Just before the first straightening roller of a copper tube machine, a hardened bush steers the tube. This part holds the bush.

Datum: tube axis at the bush's middle; x toward the incoming tube, z up.
- Bush: 20 mm outside, 22 mm long. It is changed with the tube size, from above, without moving its holder.
- Base plate: top face at z -42, with 6.6 mm holes at x 0, y ±16. M6 screws come up through it by 10 mm.
- Room: a roller body stands at x -11, from z -20 down. Screw recesses in the plate begin at x 26 and must stay open.
- Load: the tube may press the bush sideways with 650 N. This is a 12.7 x 1.0 tube, yielding at 8.2 N m, bent to and fro between supports 35 and 91 mm away: 16,400/35 + 16,400/91.
- 120 a year.

A plain upright block is enough: 18 mm along the tube, 50 mm wide and 64 mm high, milled from C45. At 18 mm it clears the roller body by 2 mm and leaves the screw recesses open.

The bush slides into a reamed 20 mm hole on the tube axis and stands out 2 mm at each side. An M6 set screw from the top clamps it. With 12 mm of metal over the bush there is ample thread, and one turn of a key from above frees the bush for another tube size.

Two M6 threads, 14 mm deep, enter the base at y ±16. The width of 50 mm gives them leverage against the side load. The block would tip about its lower edge, 41 mm from the far screw, which then pulls with at most 650 x 42 / 41 = 670 N. An M6 screw carries that easily.

The part in build123d (millimetres):

```python
"""Entry guide."""

from math import ceil
from build123d import *

def both(size, middle=0):
    return middle - size / 2, middle + size / 2


def corners(u, v):
    return [(u[0], v[0]), (u[1], v[0]), (u[1], v[1]), (u[0], v[1])]


def tap_drill(size, pitch=None):
    return ceil(10 * (size - (pitch or PITCH[size])) - 0.1) / 10


RIGHT = (1, 0, 0)
BACK = (0, 1, 0)
UP = (0, 0, 1)
PITCH = {3: 0.5, 4: 0.7, 5: 0.8, 6: 1, 8: 1.25, 10: 1.5, 12: 1.75}
BACKING_Z = (42, 57)
GUIDE_T = 18
GUIDE_W = 50
GUIDE_TOP = 22
GUIDE_SCREW_Y = (-16, 16)
BUSH_D = 20


def at(point, z=UP, x=None):
    """A place: the piece's origin at point, its Z and X along the given ways."""
    return Location(Plane(tuple(point), x_dir=x or (BACK if abs(z[0]) == 1 else RIGHT), z_dir=z))


def across(axis, level):
    return {"X": Plane.YZ.offset(level), "Y": Plane.XZ.offset(-level), "Z": Plane.XY.offset(level)}[axis]


def push(sketch, axis, span, mode=Mode.ADD):
    extrude(sketch.sketch, span[1] - span[0], dir={"X": RIGHT, "Y": BACK, "Z": UP}[axis], mode=mode)


def prism(axis, outline, span, radius=0, mode=Mode.ADD):
    """An outline across an axis, extruded over a span of that axis."""
    with BuildSketch(across(axis, span[0])) as sketch:
        Polygon(*outline, align=None)
        if radius:
            fillet(sketch.vertices(), radius)
    push(sketch, axis, span, mode)


def block(x, y, z, mode=Mode.ADD):
    prism("Z", corners(sorted(x), sorted(y)), sorted(z), mode=mode)


def bosses(points, way, d, length, mode=Mode.ADD):
    with Locations(*[at(point, way) for point in points]):
        Cylinder(d / 2, length, align=(Align.CENTER, Align.CENTER, Align.MIN), mode=mode)


def holes(points, way, d, depth):
    """Drilled, reamed or tapped holes; a thread is drawn at its major diameter."""
    bosses(points, way, d, depth, Mode.SUBTRACT)


def blind_threads(points, way, size, depth, pitch=None):
    """Tapped to a depth; the core is drilled two pitches further."""
    pitch = pitch or PITCH[size]
    holes(points, way, size, depth)
    holes(points, way, tap_drill(size, pitch), depth + 2 * pitch)


def bored(d, span):
    holes([(0, 0, span[0])], UP, d, span[1] - span[0])


with BuildPart() as part:
    block(both(GUIDE_T), both(GUIDE_W), (-BACKING_Z[0], GUIDE_TOP))
    holes([(-GUIDE_T / 2, 0, 0)], RIGHT, BUSH_D, GUIDE_T)
    bored(6, (0, GUIDE_TOP))
    blind_threads([(0, y, -BACKING_Z[0]) for y in GUIDE_SCREW_Y], UP, 6, 14)

result = part.part
```
